Design the fixed half of the folding arm's joint on our spraying drone; we need 1,200 a year. Datum: middle of the vertical joint face, x outward along the arm, z up.

- Frame: two 4 mm plates, 50 mm apart, reach to x = -21.3. M5 bolts at x = -50 and -28, 6 mm spring pins at x = -39, all at y = ±22.
- Hinge pin: 10 mm, vertical, at x = 0, y = -40. The arm's knuckle, with its bushes, is 29.8 mm tall and 22 mm across.
- Latch: a hook 42 mm tall pulls on a vertical keeper at x = -9, y = 36.6, with journals of 9 mm above and 7 mm below.
- An M8 × 1 proximity switch looks at the hook from x = -16.5, z = 9, its nut on a face at y = 28. Its lead joins the loom.
- The loom runs along x through a 32 mm way, with a liner 40 mm across and 6 mm deep at the joint face.

Thrust is 350 N, 630 mm out. Outdoors, with pesticide.

The thrust bends the joint with 350 × 0.63 = 220 N m. I make the front 21 mm of the block 58 mm tall, flush with the plates' outer faces, so the joint face bears 29 mm above its middle. Pin and keeper then share 7.6 kN, about 3.8 kN each.

The part is milled from 6061, its outline half from above and half from below, its gaps, cable way and switch hole from the sides and ends, then anodised. Behind the step it is 50 mm tall and 56 mm wide, and slides between the plates.

The fork has a 30 mm gap and two 14 mm cheeks, so the pin bears with 3,800/(10 × 28) = 14 MPa. The keeper's lugs are 45 mm apart and 6.5 mm thick. The smaller journal is the worst, at 1,900/(7 × 6.5) = 42 MPa.

The switch's tapping hole is drilled 20 mm deep and breaks into the cable way, so its lead needs no channel of its own. Most inside corners have a 6.5 mm radius, which a stout cutter can reach.

CAD program (build123d, mm):

```python
"""Hinge root. The fixed half: a fork for the pin on -y, lugs for the latch's keeper on +y, and the lock switch between them."""

import math
from build123d import *

BEAM_H = 50
DOWEL_D = 6
PLATE = 4
FOLD_HALF, FOLD_H = 28, BEAM_H + 2 * PLATE
ROOT_LENGTH, ROOT_STEP, ROOT_BOLTS, ROOT_BOLT_Y = 60, 21, (-50, -28), 22
CABLE_WAY = 32
MOUTH_D = 40
MOUTH_DEPTH = 6
LOCK_X = -16.5
LOCK_Z = 9
LOCK_D = 8
LOCK_PITCH = 1
LOCK_THREAD = 14
PIN_Y, PIN_D, KNUCKLE_R, FORK_GAP = -40, 10, 11, 30
LATCH_Y = 37
KEEPER_X = -9
LUG_R = 8
LUG_GAP = 45
KEEPER_THROW = 0.4
KEEPER_TOP_D = 9
KEEPER_FOOT_D = 7
INSIDE_R, RELIEF_ANGLE = 6.5, 11  # inside corners, and where their relief lies beside the knuckle
X, Y, Z = Vector(1, 0, 0), Vector(0, 1, 0), Vector(0, 0, 1)
CLEAR = {3: 3.4, 4: 4.5, 5: 5.5, 6: 6.6, 8: 8.4}
UP = (Align.CENTER, Align.CENTER, Align.MIN)
CUT = Mode.SUBTRACT


def sin(degrees):
    return math.sin(math.radians(degrees))


def cos(degrees):
    return math.cos(math.radians(degrees))


def tan(degrees):
    return math.tan(math.radians(degrees))


def facing(point, axis=Z):
    """The place at point whose z runs along axis."""
    return Plane(origin=point, z_dir=axis).location


def rounded(points):
    """A face from corners (x, y) or (x, y, radius)."""
    spots, runs = [Vector(p[0], p[1]) for p in points], []
    for k, corner in enumerate(spots):
        back, on = (spots[k - 1] - corner).normalized(), (spots[(k + 1) % len(spots)] - corner).normalized()
        radius, half = points[k][2] if len(points[k]) > 2 else 0, back.get_angle(on) / 2
        reach, rise = radius / tan(half), radius / sin(half) - radius
        runs.append((corner + back * reach, corner + (back + on).normalized() * rise, corner + on * reach) if radius else (corner,))
    edges = []
    for run, following in zip(runs, runs[1:] + runs[:1]):
        if len(run) == 3:
            edges.append(Edge.make_three_point_arc(*run))
        edges.append(Edge.make_line(run[-1], following[0]))
    return Face(Wire(edges))


def prism(points, plane, start, end, mode=Mode.ADD, taper=0):
    """Extrudes an outline on plane from start to end along the plane's normal."""
    face = plane.offset(start) * rounded(points)
    way = plane.z_dir * math.copysign(1, end - start)
    return extrude(face if face.normal_at().dot(way) > 0 else -face, abs(end - start), taper=taper, mode=mode)


def box_corners(u0, u1, v0, v1, radius=0):
    return [(u0, v0, radius), (u1, v0, radius), (u1, v1, radius), (u0, v1, radius)]


def block(xs, ys, zs, radius=0, mode=Mode.ADD):
    return prism(box_corners(*xs, *ys, radius), Plane.XY, *zs, mode)


def span(size, centre=0):
    return (centre - size / 2, centre + size / 2)


def post(point, axis, d, length, mode=Mode.ADD, taper=0):
    """A round boss that stands on point, narrowing by taper degrees a side."""
    with Locations(facing(point, axis)):
        if taper:
            return Cone(d / 2, d / 2 - length * tan(taper), length, align=UP, mode=mode)
        return Cylinder(d / 2, length, align=UP, mode=mode)


def bore(point, axis, d, depth):
    """A hole that enters at point and runs along axis."""
    post(point, axis, d, depth, CUT)


def lead_in(point, axis, d, size=0.5):
    """Chamfers the mouth of a hole that runs along axis."""
    post(point, axis, d + 2 * size, size, CUT, taper=45)


def reamed(x, y, d, height):
    """A pin's hole through a piece of that height about z = 0, chamfered at both ends."""
    bore((x, y, height / 2), -Z, d, height)
    for end in (-1, 1):
        lead_in((x, y, end * height / 2), -end * Z, d)


ROOT_DOWELS = [(sum(ROOT_BOLTS) / 2, y) for y in span(2 * ROOT_BOLT_Y)]


def knuckle_tangent(x, y):
    """Where a flank from that point runs into the outside of the knuckle."""
    turn = math.copysign(math.acos(KNUCKLE_R / math.hypot(x, y - PIN_Y)), -x) + math.atan2(y - PIN_Y, x)
    return (KNUCKLE_R * math.cos(turn), PIN_Y + KNUCKLE_R * math.sin(turn))


def fold_outline(points, side):
    """Plan of one half of the fold: its corners from the joint face round to the knuckle's flank. It lies on that side of x = 0."""
    relief = (-side * (KNUCKLE_R + INSIDE_R) * sin(RELIEF_ANGLE), PIN_Y + (KNUCKLE_R + INSIDE_R) * cos(RELIEF_ANGLE))
    with BuildSketch() as outline:
        add(rounded([(0, PIN_Y), relief, (0, relief[1]), *points, knuckle_tangent(*points[-1][:2])][::-side]))
        with Locations((0, PIN_Y)):
            Circle(KNUCKLE_R)
        with Locations(relief):
            Circle(INSIDE_R, mode=CUT)
    return outline.face()


LUG_Y, KEEPER_Y = LATCH_Y + LUG_R, LATCH_Y - KEEPER_THROW
ROOT_SPOTS = [(x, y) for x in ROOT_BOLTS for y in span(2 * ROOT_BOLT_Y)]
LOCK_DRILL = LOCK_THREAD + 6  # breaks into the cable way


def root_outline():
    return fold_outline([(0, LUG_Y, LUG_R), (KEEPER_X - LUG_R + 1, LUG_Y, LUG_R - 1), (-ROOT_STEP, FOLD_HALF, INSIDE_R), (-ROOT_LENGTH, FOLD_HALF, 2), (-ROOT_LENGTH, -FOLD_HALF, 2),
                         (-ROOT_STEP, -FOLD_HALF, INSIDE_R)], -1)


with BuildPart() as part:
    extrude(root_outline(), FOLD_H / 2, both=True)
    for end in (-1, 1):
        block((-ROOT_LENGTH, -ROOT_STEP), span(FOLD_H * 2), (end * BEAM_H / 2, end * FOLD_H / 2), mode=CUT)
    block((-ROOT_LENGTH, 20), (-60, -FOLD_HALF), span(FORK_GAP), mode=CUT)
    block((-ROOT_LENGTH, 20), (FOLD_HALF, 60), span(LUG_GAP), mode=CUT)
    bore((0, 0, 0), -X, CABLE_WAY, ROOT_LENGTH)
    bore((0, 0, 0), -X, MOUTH_D, MOUTH_DEPTH)
    reamed(0, PIN_Y, PIN_D, FOLD_H)
    for end, d in ((1, KEEPER_TOP_D), (-1, KEEPER_FOOT_D)):
        bore((KEEPER_X, KEEPER_Y, end * FOLD_H / 2), -end * Z, d, FOLD_H / 2)
    lead_in((KEEPER_X, KEEPER_Y, FOLD_H / 2), -Z, KEEPER_TOP_D)
    for d, depth in ((LOCK_D, LOCK_THREAD), (LOCK_D - LOCK_PITCH, LOCK_DRILL)):
        bore((LOCK_X, FOLD_HALF, LOCK_Z), -Y, d, depth)
    for spots, d in ((ROOT_SPOTS, CLEAR[5]), (ROOT_DOWELS, DOWEL_D)):
        with Locations(*spots):
            Hole(d / 2)

result = part.part
```
